This is the upright pin of a mower's front caster. It stands on the fork's 4 mm top plate, which has a 12.2 mm hole; take the plate's upper face as zero. An M12 washer, 2.5 mm thick, lies between the plate and the pin's lock nut. The tyre leaves 30 mm free below that face. The pin slides in a bronze bush of 17 mm bore that reaches from 9 to 60 mm when the caster stands on the ground. Lifted off it, the caster must drop 8 mm and then hang, about 2 kg in all. Above the bush there is room 34 mm across up to 79 mm. The wheel's axle lies 92 mm below zero and 59 mm behind the pin, and can see 500 N upwards and 500 N rearwards at once. Wet grass and hosing are normal. Yearly need: 1,000.

Bending settles the diameter. At the bush's lower edge the moment is 500 x (101 + 59) = 80 N m. A journal of 16.9 mm, which leaves 0.1 mm of play in the bush, has a section modulus of 474 mm³ and so sees 169 MPa. Stainless 420 yields at about 345 MPa even when soft, and resists rust in the wet, so I turn it from bar.

Below the journal a collar of 30 mm diameter and 9 mm height stands on the fork and stops against the bush, so the wheel load goes straight up. An M12 stud, 24 mm long, passes through the plate and the washer to a lock nut; its first 5 mm are plain, to fill the hole. They end inside the washer, 1.5 mm short of the nut, so the washer must not be left out: without it the nut would run out of thread before it clamps the plate. Tightened to about 20 kN, or 237 MPa in the thread, it keeps the collar flat on the plate, so that the collar and not the stud takes the bending.

A circlip groove starts at 68 mm, which is 8 mm above the bush. When the nose is lifted, the pin slides down by just that much and hangs on the clip. The top ends at 72 mm, clear of the ceiling.

The model, in FreeCAD:

```python
"""Stem."""

import FreeCAD as App
import Part
from FreeCAD import Vector

SWIVEL_Z = 172
SWIVEL_BEARING, SWIVEL_BEARINGS_AT = (20, 42, 12), (7, 43)  # 6004
STEM_D, STEM_FLANGE = 17, (26, 2)  # the stem slides in a flanged bush that is pressed through both inner rings
DROP = 8  # off the ground each caster slides so far down, away from a switch under the beam
FORK_TOP = 168


def round_piece(profile):
    """A turned piece from its outer profile (radius, z) with z rising."""
    points = [(0, profile[0][1]), *profile, (0, profile[-1][1])]
    points = [Vector(r, 0, z) for r, z in points]
    face = Part.Face(Part.makePolygon(points + points[:1]))
    return face.revolve(Vector(0, 0, 0), Vector(0, 0, 1), 360)


def stepped(z, *steps, edge=0.5):
    """A profile from z upward through steps (diameter, z of its end), with chamfered ends."""
    points = []
    for d, end in steps:
        points += [(d / 2, z), (d / 2, end)]
        z = end
    (r0, z0), (r1, z1) = points[0], points[-1]
    return [(r0 - edge, z0), (r0, z0 + edge), *points[1:-1], (r1, z1 - edge), (r1 - edge, z1)]


def sleeve(bore_d, d, length, z=0):
    base = Vector(0, 0, z)
    return Part.makeCylinder(d / 2, length, base).cut(Part.makeCylinder(bore_d / 2, length, base))


STEM_STUD, STEM_CLIP = 24, (16.2, 1.1)  # groove to DIN 471 for a shaft of 17
STEM_BUSH_L = SWIVEL_BEARINGS_AT[1] + SWIVEL_BEARING[2] - SWIVEL_BEARINGS_AT[0] + 1
STEM_BUSH_AT = SWIVEL_Z + SWIVEL_BEARINGS_AT[0] - FORK_TOP
STEM_SEAT, STEM_CLIP_AT = STEM_BUSH_AT - STEM_FLANGE[1], STEM_BUSH_AT + STEM_BUSH_L + DROP
STEM_PROFILE = stepped(-STEM_STUD, (12, 0), (30, STEM_SEAT), (STEM_D - 0.1, STEM_CLIP_AT + 4.1), edge=1)  # 0.1 of play, some of it lost when the bush is pressed in

result = round_piece(STEM_PROFILE).cut(sleeve(STEM_CLIP[0], 20, STEM_CLIP[1], STEM_CLIP_AT))
Part.show(result)
```
